Five upright slats fill the back of a 1:12 chair. This rail holds their feet, just above the seat's rear edge.

Datum: the middle of the rail, on the floor of a 0.6 mm deep step in the seat's tail; x sideways, y rearwards, z up. The step will be cut to your outline.

- The rail follows an arc of 63 mm radius, centred in front at y −63.
- Two posts close its ends. Their inner faces run parallel to the arc's radii at ±14.5°, 1.25 mm nearer the middle, and offer glue faces between radii 61.4 and 65 mm.
- Slats are 2.3 × 1 mm and lean back 9°. At z 1.45 their centres are at x 0, ±5.37 and ±10.71, y 0, −0.21 and −0.85. They are turned 0, 5 and 10° to face the sitter, and fan out upwards by 0, 1.1 and 2.2°. Their feet end at z 0.8 to 0.95.

It carries the chair's 5 g when lifted by the slats, and a small share of a 2 N push on the back's top. 24 a year, indoors.

Little load reaches this rail; it has to locate five feet neatly. I make it from oak, 2.6 mm thick and 2.2 mm high, so that 1.6 mm shows above the seat.

The mortises are 1.5 mm deep, which leaves 0.7 mm of wood below and lets each slat end just short of the floor. They lean 9° with the slats and are 0.05 mm wider than these, for glue. The outer ones are slightly longer, to take the fan. About 0.6 mm of wood stands beside them, less at the eased top edge.

The mortises are cut on a 9° wedge while the board is whole and stiff, and then the curve is routed out. The ends follow the posts' inner faces with a 0.025 mm glue gap. They need no tenons, since the step in the seat holds the rail. The curved top edges are eased 0.2 mm.

The model, in OpenSCAD:

```openscad
// Lower back rail.

$fn = 96;
ARC_FN = 720;  // for the long curve of the rail
ARRIS_FN = 32;
EPS = 0.1;

LEG_H = 35;
DEPTH = 29.5;  // from the fronts of the legs to the fronts of the posts
BACK_R = 61;  // the posts stand on an arc, each turned to face its centre
TOE = 14.5;
ARRIS = 0.2;
POST_W = 2.5;
POST_LEAN = 12.5;
FRONT_KNEES = [16.5, 37];
NECK_L = 30;  // from the upper knee to the crest
LAP_D = 1.2;
STRIP_T = 1;
SLAT_W = 2.3;
PLAY = 0.05;  // room for glue in every joint
CORNER_R = 0.2;
SEAT_T = 2.2;
REBATE_D = 0.6;  // the lower back rail is bedded in the seat's tail
LEAN = 9;  // of crest and slats alike, so that the slats stand in line with their mortises
CREST_T = 2.4;
LOW_RAIL_H = 2.2;
LOW_RAIL_T = 2.6;
SLATS = 5;
SLAT_PITCH = 5;  // degrees from slat to slat, round the crest's arc
SLAT_FAN = 1.1;  // degrees from slat to slat, fanning out
CREST_MORTISE_D = 2;  // a slat stands on the floor of this one
LOW_MORTISE_D = 1.5;  // and has end play in this one

BACK_Y = DEPTH - BACK_R * cos(TOE);
SPAN = atan(tan(TOE) * cos(LEAN));
LAP_R = BACK_R + LAP_D * cos(POST_LEAN) + NECK_L * sin(POST_LEAN);
LAP_X = LAP_R * sin(TOE);
LAP_Y = BACK_Y + LAP_R * cos(TOE);
LAP_Z = FRONT_KNEES[1] - LAP_D * sin(POST_LEAN) + NECK_L * cos(POST_LEAN);
CREST_R = LAP_X / sin(SPAN) - CREST_T / 2;
CREST_SHIFT = CREST_R - LAP_X / tan(SPAN);
CREST_Y = LAP_Y + CREST_SHIFT * cos(LEAN);
CREST_Z = LAP_Z - CREST_SHIFT * sin(LEAN);
LOW_RAIL_Z = LEG_H + SEAT_T - REBATE_D;
LOW_RAIL_Y = CREST_Y - (CREST_Z - LOW_RAIL_Z - LOW_RAIL_H + LOW_MORTISE_D / 2) * tan(LEAN);
LOW_RAIL_R = LOW_RAIL_Y - BACK_Y;

// A point or direction, leaning back with the crest.
function lean_back(p) = [
    p.x,
    p.y * cos(LEAN) + p.z * sin(LEAN),
    p.z * cos(LEAN) - p.y * sin(LEAN)
];

// The top of a slat, seen from the lower rail.
function slat_top(n) =
    [0, CREST_Y - LOW_RAIL_Y, CREST_Z - LOW_RAIL_Z]
    + lean_back([
        CREST_R * sin(n * SLAT_PITCH),
        CREST_R * (cos(n * SLAT_PITCH) - 1),
        CREST_MORTISE_D - SLAT_W / 2 * sin(abs(n) * SLAT_FAN)
    ]);

// The direction of a slat's length.
function slat_axis(n) = lean_back([
    sin(n * SLAT_FAN) * cos(n * SLAT_PITCH),
    -sin(n * SLAT_FAN) * sin(n * SLAT_PITCH),
    cos(n * SLAT_FAN)
]);

// Where a slat's axis passes the given height.
function on_slat(top, axis, z) = top + axis * ((z - top.z) / axis.z);

// Length of a slat's mortise; it is longer by what the slat fans out in it.
function slat_mortise_l(n, depth) =
    round((SLAT_W + PLAY + depth * tan(abs(n) * SLAT_FAN)) * 100) / 100;

// The wood that a mortise takes away.
module hollow(length, width, depth) {
    linear_extrude(2 * depth)
        offset(r = CORNER_R)
            square([length - 2 * CORNER_R, width - 2 * CORNER_R], center = true);
}

// Each is centred on its slat, and leans with it.
module low_rail_mortises() {
    for (n = [-floor(SLATS / 2) : floor(SLATS / 2)])
        translate(on_slat(slat_top(n), slat_axis(n), LOW_RAIL_H - LOW_MORTISE_D / 2))
            rotate([-LEAN, 0, 0])
                rotate([0, 0, -n * SLAT_PITCH])
                    translate([0, 0, -LOW_MORTISE_D / 2])
                        hollow(slat_mortise_l(n, LOW_MORTISE_D), STRIP_T + PLAY, LOW_MORTISE_D);
}

OUTER_R = LOW_RAIL_R + LOW_RAIL_T / 2;
INNER_R = LOW_RAIL_R - LOW_RAIL_T / 2;

// Section of the rail, with both upper arrises rounded.
module rail_section() {
    hull() {
        translate([INNER_R, 0])
            square([LOW_RAIL_T, LOW_RAIL_H - ARRIS]);
        for (x = [INNER_R + ARRIS, OUTER_R - ARRIS])
            translate([x, LOW_RAIL_H - ARRIS])
                circle(r = ARRIS, $fn = ARRIS_FN);
    }
}

// The room that the posts take at the ends of the rail.
module posts() {
    for (side = [-1, 1])
        rotate([0, 0, -side * TOE])
            translate([0, LOW_RAIL_R, LOW_RAIL_H / 2])
                cube([POST_W + PLAY, LOW_RAIL_T + 1, LOW_RAIL_H + 2 * EPS], center = true);
}

module rail() {
    difference() {
        translate([0, -LOW_RAIL_R, 0])
            difference() {
                rotate([0, 0, 90 - TOE])
                    rotate_extrude(angle = 2 * TOE, $fn = ARC_FN)
                        rail_section();
                posts();
            }
        low_rail_mortises();
    }
}

rail();
```
